- Need: 300 a year, for the arm of a palletizing robot that works in sawdust and damp.
- This link keeps the wrist level. It joins two parallel pins 1,025 mm apart.
- The pins stand on lugs on opposite sides of the link. The lug faces are 48 mm apart, and the link has to fit between them.
- On each pin, measured from its lug face: a spacer of 40 mm diameter up to 8 mm, then a double-row ball bearing 30 × 62 × 23.8 mm, then a lock nut. The pin ends at 40.5 mm.
- A 40 × 52 × 5 mm seal runs on each spacer. A pressed cap with a 4.5 mm deep plug closes the far side of each bearing.
- Force along the link: 6.5 kN, push or pull, reversing with each move.

Push decides this part, since a long link buckles before it tears. I cast it in ductile iron as an I section, 42 mm high and 26 mm thick, with an 18 mm wide groove 6 mm deep in each side. Sideways, less its rounded edges and draft, its second moment is about 37,000 mm⁴, so it buckles near π² × 170,000 × 37,000 / 1,025² = 59 kN, nine times the load. The grooves save iron at some cost in sideways stiffness, which this margin allows, and draw cleanly from a two-part sand mould.

The eyes are 44 mm wide. With 2 mm of clearance at the lug, the far face lies at 46 mm; the cap's plug then ends 1 mm beyond the pin. Each eye is bored from the side away from its lug: a 62 mm seat down to a shoulder, with a circlip groove above the bearing and a 52 mm seal bore behind. Because the lugs face each other, the two eyes open to opposite sides.

The model, in build123d:

```python
"""Upper link. The pins' axes are at x = 0 and x = 1025; z = 0 is the link's middle plane. The lug faces lie at z = 24 for the first pin and z = -24 for the second."""

import math
from types import SimpleNamespace as Sizes
from build123d import *

UPPER_ARM = 1025
UP, DOWN, FRONT, REAR, LEFT, RIGHT = (Vector(v) for v in ((0, 0, 1), (0, 0, -1), (1, 0, 0), (-1, 0, 0), (0, 1, 0), (0, -1, 0)))
DRAFT, STOCK = 1.1, 3
SLOPE = math.tan(math.radians(DRAFT))
LEAD_IN = 0.6
TIGHT = 0.03
BEARINGS = {"32012": (60, 95, 23), "32010": (50, 80, 20), "3209": (45, 85, 30.2), "3206": (30, 62, 23.8), "6022": (110, 170, 28),
            "6208": (40, 80, 18), "6207": (35, 72, 17), "6005": (25, 47, 12), "6004": (20, 42, 12), "BS2-2208": (40, 80, 28)}  # bore, outside, width
UPPER_LINK_OUTLINE = [(0, -34, 8), (130, -21, 400), (895, -21, 400), (1025, -34, 8), (1025, 34, 8), (895, 21, 400), (130, 21, 400), (0, 34, 8)]
LINK = Sizes(eye=45, width=44, thick=26, gap=2, spacer=8, lug=30, pin=32, head=42)


def on(point, normal=UP, x_dir=None):
    """A place whose z points along normal, out of the face that it lies on."""
    normal = Vector(normal)
    return Plane(Vector(point), x_dir or (LEFT if abs(normal.X) > 0.9 else FRONT), normal).location


def level(z):
    return Pos(0, 0, z)


def under(z):
    """A place on the z axis that looks down."""
    return on((0, 0, z), DOWN)


def listed(places):
    return [places] if isinstance(places, Location) else list(places)


def wrapped(circles, inset=0.0):
    """The outline that runs anticlockwise round circles (x, y, radius), like a belt; a negative radius is a hollow."""
    rounds = [(Vector(x, y), r - inset if r else 0) for x, y, r in circles]
    lines = []
    for (a, ra), (b, rb) in zip(rounds, rounds[1:] + rounds[:1]):
        out = (b - a).normalized().rotate(Axis.Z, -math.degrees(math.acos((ra - rb) / (b - a).length)))
        lines.append((a + out * ra, b + out * rb))
    edges = []
    for (start, end), (onward, _) in zip(lines, lines[1:] + lines[:1]):
        edges.append(Edge.make_line(start, end))
        if (onward - end).length > 1e-6:
            edges.append(Edge.make_tangent_arc(end, end - start, onward))
    return Wire(edges)


def cornered(corners):
    """The circles that round the corners (x, y, radius) of an anticlockwise polygon."""
    circles = []
    for k, (x, y, *radius) in enumerate(corners):
        here, r = Vector(x, y), sum(radius)
        back, ahead = ((Vector(*corners[(k + step) % len(corners)][:2]) - here).normalized() for step in (-1, 1))
        centre = here + (back + ahead) * (r / back.cross(ahead).length) if r else here
        circles.append((centre.X, centre.Y, math.copysign(r, ahead.cross(back).Z)))
    return circles


def outline(corners):
    return Face(wrapped(cornered(corners)))


def rim(solid, z):
    return [edge for edge in solid.edges() if abs(edge.position_at(0.3).Z - z) < 1e-4 and abs(edge.position_at(0.8).Z - z) < 1e-4]


def slab(circles, z0, z1, edge=(0, 0), parting=0, at=Plane.XY):
    """An outline drawn from z0 to z1 with draft away from the parting; edge: the radius at each end."""
    parting = min(max(parting, z0), z1)
    solid = Solid.make_loft([level(z) * wrapped(circles, abs(z - parting) * SLOPE) for z in sorted({z0, parting, z1})], ruled=True)
    for z, radius in zip((z0, z1), edge):
        if radius:
            solid = solid.fillet(radius, rim(solid, z))
    return at * solid


def spun(corners, at=Plane.XY):
    """A body of revolution from the corners (radius, z, rounding) of its half section."""
    return at * Solid.revolve(Plane.XZ * outline(corners), 360, Axis.Z)


def boss(radius, z0, z1, edge=(0, 0), at=Plane.XY):
    """A round boss with draft away from z = 0."""
    parting = min(max(0, z0), z1)
    waist = [(radius, 0)] if z0 < 0 < z1 else []
    return spun([(0, z0), (radius - (parting - z0) * SLOPE, z0, edge[0]), *waist, (radius - (z1 - parting) * SLOPE, z1, edge[1]), (0, z1)], at)


def rod(d, z0, z1, at=Plane.XY):
    return at * Solid.make_cylinder(d / 2, z1 - z0, Plane.XY.offset(z0))


def blend(part, radius):
    """Fillets the seam that the last feature made."""
    fillet(part.edges(Select.NEW), radius)


FEATURES = []


def note(kind, name, places=(), **sizes):
    FEATURES.append(Sizes(kind=kind, name=name, places=listed(places), **sizes))


def cut(tool, places):
    with Locations(*listed(places)):
        add(tool, mode=Mode.SUBTRACT)


def cast(form, cores=()):
    add(form)
    for core in cores:
        add(core, mode=Mode.SUBTRACT)
    note("cast", "casting", form=form, cores=cores)


def faced(name, places, d, stock=STOCK + 1, hole=0):
    """Takes the stock off a round face."""
    cut(rod(d, 0, stock), places)
    note("faced", name, places, d=d, stock=stock, hole=hole)


def bored(name, places, d, depth, hole=0, fit=False, lead=None):
    """A flat-bottomed bore, opened from a hole that is there; a fit has a lead-in and is H7, but N7 in a bearing seat, which is drawn 0.03 under size."""
    lead = LEAD_IN * fit if lead is None else lead
    mouth = [(d / 2, -lead), (d / 2 + lead, 0)] if lead else [(d / 2, 0)]
    cut(spun([(0, -depth), (d / 2, -depth), *mouth, (0, 0)]), places)
    note("bored", name, places, d=d, depth=depth, hole=hole, fit=fit, lead=lead)


def circlip_groove(place, bore, d, width):
    """DIN 472; place lies on the flank beside the bearing; the far flank takes the load."""
    cut(rod(d, 0, width), place)
    note("recess", "circlip groove", place, bore=bore, d=d, width=width)


def bearing_eye(centre, width, bearing, floor, seal, clip):
    """Machines an eye for one double-row bearing: floor is its shoulder's distance behind the middle, seal the bore in that shoulder."""
    _, outside, wide = BEARINGS[bearing]
    for face in (level(width / 2), under(-width / 2)):
        faced("eye", centre * face, outside + 36, hole=seal - 8)
    bored("bearing seat", centre * level(width / 2), outside - TIGHT, width / 2 + floor, hole=seal - 8, fit=True)
    bored("seal seat", centre * under(-width / 2), seal, width / 2 - floor + 0.5, hole=seal - 8, fit=True)
    circlip_groove(centre * level(wide - floor), outside, *clip)


def grooves(groove, half):
    """Gives a bar its I section."""
    add([slab(groove, half - 6, half + 1, (4, 0), half + 1), slab(groove, -half - 1, 6 - half, (0, 4), -half - 1)], mode=Mode.SUBTRACT)


corners = UPPER_LINK_OUTLINE
groove = [(75, 0, 9), (UPPER_ARM - 75, 0, 9)]
ends = [Rot(0, 180, 0), Pos(UPPER_ARM, 0, 0)]

half = LINK.thick / 2
with BuildPart() as form:
    add(slab(cornered(corners), -half, half, (5, 5)))
    grooves(groove, half)
    add([boss(LINK.eye, -LINK.width / 2 - STOCK, LINK.width / 2 + STOCK, at=end) for end in ends])
    blend(form, 6)
with BuildPart() as part:
    cast(form.part, [boss(23, -45, 45, at=end) for end in ends])
    for end in ends:
        bearing_eye(end, LINK.width, "3206", LINK.width / 2 + LINK.gap - LINK.spacer, 52, (65, 2.15))

result = part.part
```
